This plate carries the switchgear in a cabinet's head, about 3 kg, and is fitted out on the bench. Datum: top face, cabinet centreline; y rearward from the cabinet's front.

- Four M4 pillars below: x = ±132, y = 150 and 392.
- Breaker bracket, M4 from below: x = 51.5 and 116.5, y = 377 and 395.
- M4 threads from above: rail at x = 0, y = 181 and 391; duct at x = -124, y = 242 and 342.
- Circuit board on M3 posts: x = -120, -45 and 30, y = 103 and 157.
- Cable holes for 20 mm grommets: (-66, 270), (-90.3, 291), (112.9, 291).
- M4 earth stud: (-132, 104).
- Cable ties: for looms along y at (-118, 203), (-118, 381), (-130, 203), (100, 104); for looms along x at (-62, 174), (112, 358).

Live bars pass 23 mm below the top face; keep 8 mm off. Free space: 325 wide, y = 80 to 406, where the breaker bracket reaches down behind the plate. The fitted plate slides in from the rear, through an opening 288 wide. The breaker's handle takes 30 N. 200 a year.

The plate is a shallow tray turned upside down: 1.5 mm galvanised steel, laser cut, with four lips bent down. The zinc needs no paint, so the earth stud and every screwed device make contact with bare metal.

At 286 x 314 mm it holds the whole pattern and stays inside the free space, and it passes the rear opening with 1 mm to spare on each side. The lips are 12 mm deep. They stiffen the sheet against the 3 kg and the push on the breaker, and still end 11 mm above the live bars, where 8 is asked. They point down, so the top stays open for wiring from all sides.

The sheet is too thin to tap. Rail and duct get 5.4 mm holes for press-in M4 nuts, the board 4.2 mm holes for press-in posts. Pillars and bracket have threads of their own and need only 4.5 mm clearance holes. Each cable tie has a pair of slots with a bridge between, so no clip has to be bought.

CAD program (build123d, mm):

```python
"""Gear plate. Its four lips point down. Origin: its upper face, on the cabinet's centreline, in line with the cabinet's front."""

from itertools import pairwise
from build123d import *

SHEET = 1.5
RELIEF = 2 * SHEET + 0.2  # a flange stops this short of a corner
CLEAR = {3: 3.4, 4: 4.5, 5: 5.5, 6: 6.6, 8: 9}  # ISO 273 medium
CLINCH_HOLE = {3: 4.2, 4: 5.4, 5: 6.4, 6: 8.7}
TIE_SLOT = (6, 2.5)
TIE_BRIDGE = 7
SLOTS, SLOT_PITCH = 6, 50.8
SLOT_X = [(k - (SLOTS - 1) / 2) * SLOT_PITCH for k in range(SLOTS)]
CARD_X = 10.5
CARD_T = 1.6
CARD_MID = CARD_X + CARD_T / 2
GAP_X = [x + CARD_MID - SLOT_PITCH / 2 for x in SLOT_X]  # free strips beside the plug-in cards below; the busbars stand in the last five
BAR_X = GAP_X[1:]
GROMMET_HOLE = 20
GEAR_W = 286
GEAR_Y = (90, 404)
GEAR_LIP = 12
GEAR_SCREWS = (264, 242)
GEAR_SCREW_Y = 271
RAIL_Y = 286
RAIL_SCREW_PITCH = 210
DUCT_AT = (-124, 292)
DUCT_SCREW_PITCH = 100
INTERFACE_AT = (-45, 130)
INTERFACE_HOLES = [(x, y) for x in (-75, 0, 75) for y in (-27, 27)]
GEAR_GROMMETS = {"control": (-66, 270), "N": (BAR_X[0], 291), "PE": (BAR_X[-1], 291)}
GEAR_TIES = {"duct": [(-118, 203), (-118, 381)], "network": [(-130, 203)], "button": [(100, 104)]}  # along y
GEAR_STUD = (-132, 104)  # for the earth wire of the cabinet's touch screen
CROSS_TIES = {"fans": (-62, 174), "bond": (112, 358)}  # along x
BREAKER = (75, 130, 60)
BREAKER_AT = (84, 80)
BREAKER_Y = 470
STAND_SCREWS = (65, 18)
STAND_SCREW_Y = -24


def grid(pitch, at=(0, 0)):
    """The four corners of a hole pattern."""
    return [(at[0] + i * pitch[0] / 2, at[1] + j * pitch[1] / 2) for i in (-1, 1) for j in (-1, 1)]


def bent(*points, t=SHEET):
    """The section of a bent sheet: one face runs through the points, and the metal lies on its left."""
    near = [Vector(p) for p in points]
    ways = [(b - a).normalized() for a, b in pairwise(near)]
    lefts = [Vector(-way.Y, way.X) for way in ways]
    mitres = [lefts[0], *((a + b) / (1 + a.dot(b)) for a, b in pairwise(lefts)), lefts[-1]]
    far = [p + mitre * t for p, mitre in zip(near, mitres)]
    with BuildSketch(mode=Mode.PRIVATE) as section:
        Polygon(*near, *reversed(far), align=None)
        for p, q, (a, b) in zip(near[1:], far[1:], pairwise(ways)):
            outer, inner = (p, q) if a.cross(b).Z > 0 else (q, p)
            fillet(section.vertices().sort_by_distance(inner)[0], t)
            fillet(section.vertices().sort_by_distance(outer)[0], 2 * t)
    return section.sketch


def channel(width, height, t=SHEET):
    """A U section with its back on the x axis; a negative height turns the legs down."""
    points = [(-width / 2, height), (-width / 2, 0), (width / 2, 0), (width / 2, height)]
    return bent(*(points if height > 0 else reversed(points)), t=t)


length = GEAR_Y[1] - GEAR_Y[0]
middle = Pos(0, sum(GEAR_Y) / 2)
with BuildPart() as plate:
    extrude(middle * (Plane.XZ * channel(GEAR_W, -GEAR_LIP)), length / 2 - RELIEF, both=True)
    extrude(middle * (Plane.YZ * channel(length, -GEAR_LIP)), GEAR_W / 2 - RELIEF, both=True)
    with BuildSketch():
        stand = (BREAKER_AT[0], BREAKER_Y - BREAKER[2] + STAND_SCREW_Y)
        with Locations(*grid(GEAR_SCREWS, (0, GEAR_SCREW_Y)), *grid(STAND_SCREWS, stand)):
            Circle(CLEAR[4] / 2)
        for place, pitch in (((0, RAIL_Y), RAIL_SCREW_PITCH), (DUCT_AT, DUCT_SCREW_PITCH)):
            with Locations(place), GridLocations(0, pitch, 1, 2):
                Circle(CLINCH_HOLE[4] / 2)
        with Locations(INTERFACE_AT), Locations(*INTERFACE_HOLES):
            Circle(CLINCH_HOLE[3] / 2)
        with Locations(*GEAR_GROMMETS.values()):
            Circle(GROMMET_HOLE / 2)
        with Locations(GEAR_STUD):
            Circle(4 / 2)
        with Locations(*[place for lane in GEAR_TIES.values() for place in lane]), GridLocations(TIE_BRIDGE, 0, 2, 1):
            SlotOverall(*TIE_SLOT, rotation=90)
        with Locations(*CROSS_TIES.values()), GridLocations(0, TIE_BRIDGE, 1, 2):
            SlotOverall(*TIE_SLOT)
    extrude(amount=-SHEET, mode=Mode.SUBTRACT)

result = plate.part
```
